A pocket cutter shears cigars up to 25.4 mm between two flat blades that slide on each other. This is the front one. Datum: housing centre with the cutter locked; y up, z forward from the sliding face.

- Guide: 36.4 mm wide, 0.82 mm deep, closed at y −23.8 with 3.25 mm corners.
- Moves up 22.5 mm to open, and 0.5 mm down past the locked position. Open, it clears a cigar centred at y 4.3.
- The other blade's edge is a hollow arc, lowest at y 1.7; overlap it by at least 2 mm.
- Two 4 mm grip spigots at (±14.5, 34.6) push down with 60 N together.
- Two spring lugs are riveted on at (±15.9, −6.8) with 2 mm shanks.
- Latch feet, y −16.26 to −14.74, reach x ±15.2 and z 1, and hold the blade against 7.6 N. Arriving late, the blade must push them back: their upper sides slope from z 0.4 to 1.
- Moist tobacco; 50,000 a year.

An edge that meets moist tobacco needs hardenable stainless: 420, stamped, hardened and ground flat to 0.8 mm. At 36.2 mm wide the blade has 0.1 mm of play at each side.

The edge is a 13.5 mm arc that peaks at y −4.7. Raised by 22.5 mm it is concentric with the cigar and clears it; closed, it overlaps the other edge by 6.4 mm. The 17.5 degree bevel is on the front only, so the cigar presses the blade against its partner.

A notch in each leg takes a latch foot. It is 2.4 mm high, which leaves 0.88 mm above the foot for the 0.5 mm overtravel. Under the tips of the legs a ground lead-in starts 0.65 mm up, above the low end of the feet's slope, so the legs ride over them.

The 4.3 mm eyes sit 0.15 mm above the spigots' axes, so the spigots bear on them when the user squeezes. The rivet holes are countersunk on the sliding face to keep the heads below it.

CAD program (CadQuery, mm):

```python
"""Upper blade."""

from math import radians, tan
import cadquery as cq

bed_end = 23.8
lane_x = 15.9
edge_r, bevel_angle = 13.5, 17.5
edge_y = -4.7  # along the blade
bevel_arc = 160  # degrees; spans 26.6 mm, a little more than the housing's 26.2 mm window
blade_t = 0.8
blade_w = 36.2
leg_end, leg_r, leg_lead = -22.9, 3, 0.65
tail_horn, tail_dip, tail_r, eye_d = 39.25, 34.7, 30, 4.3
notch_w, notch_r, notch_play = 2.4, 0.45, 0.6  # for the pawl
screw_x = 14.5
screw_y = 34.6
spigot_d = 4
eye_y = screw_y + (eye_d - spigot_d) / 2  # the spigots bear on the eyes in the cutting direction
button_y = -15.5
pawl_t = 1.52
foot_out = 15.2
opening_spring = dict(wire=0.33, outer=3.4, active_coils=33, free_length=45.5, fitted_length=15)
lug_l = 4
rivet_d = 2
rivet_sink_d = 2.9
lug_y = opening_spring["fitted_length"] + lug_l / 2 - bed_end


def pair(x, y=0):
    return [(-x, y), (x, y)]


def bevel_section(at, land, angle):
    """What a wheel takes off an edge at that x: the bevel starts at the height land and slopes toward +x; a negative angle is the underside's."""
    top = land + 4 * tan(radians(angle))
    return [(at, land), (at + 4, top), (at - 0.5, top), (at - 0.5, land)]


# Shear face on z = 0, tail toward +y.
x = blade_w / 2
blade = (
    cq.Workplane("XY")
    .polyline([(x, leg_end), (x, tail_horn), (0, tail_dip), (-x, tail_horn), (-x, leg_end)])
    .close()
    .extrude(blade_t)
    .edges(cq.selectors.NearestToPointSelector((0, tail_dip, blade_t / 2)))
    .fillet(tail_r)
    .edges("|Z and >Y")
    .fillet(x - screw_x)
    .edges("|Z and <Y")
    .fillet(leg_r)
)

window = (
    cq.Workplane("XY", origin=(0, edge_y - 2 * edge_r, 0))
    .slot2D(4 * edge_r, 2 * edge_r, 90)
    .extrude(blade_t)
)

# a notch inside each leg, where the bevel runs out
notches = (
    cq.Workplane("XY", origin=(0, button_y - pawl_t / 2 + notch_w / 2, 0))
    .rect(2 * (foot_out + notch_play), notch_w)
    .extrude(blade_t)
    .edges("|Z")
    .fillet(notch_r)
)

blade = (
    blade.cut(window)
    .cut(notches)
    .copyWorkplane(cq.Workplane("back"))
    .pushPoints(pair(screw_x, eye_y))
    .hole(eye_d)
    .pushPoints(pair(lane_x, lug_y))
    .cskHole(rivet_d, rivet_sink_d, 90)
)

# cutting edge: one cone about the edge's centre
centre_y = edge_y - edge_r
bevel = (
    cq.Workplane("XZ", origin=(0, centre_y, 0))
    .polyline(bevel_section(edge_r, 0, bevel_angle))
    .close()
    .revolve(bevel_arc, (0, 0, 0), (0, 1, 0))
    .rotate((0, centre_y, 0), (0, centre_y, 1), 90 - bevel_arc / 2)
)

# the legs' tips ride over the pawl's feet if the lower blade is home first
leg_bevel = (
    cq.Workplane("YZ")
    .polyline(bevel_section(leg_end, leg_lead, -bevel_angle))
    .close()
    .extrude(blade_w, both=True)
)

result = blade.cut(bevel).cut(leg_bevel)
```
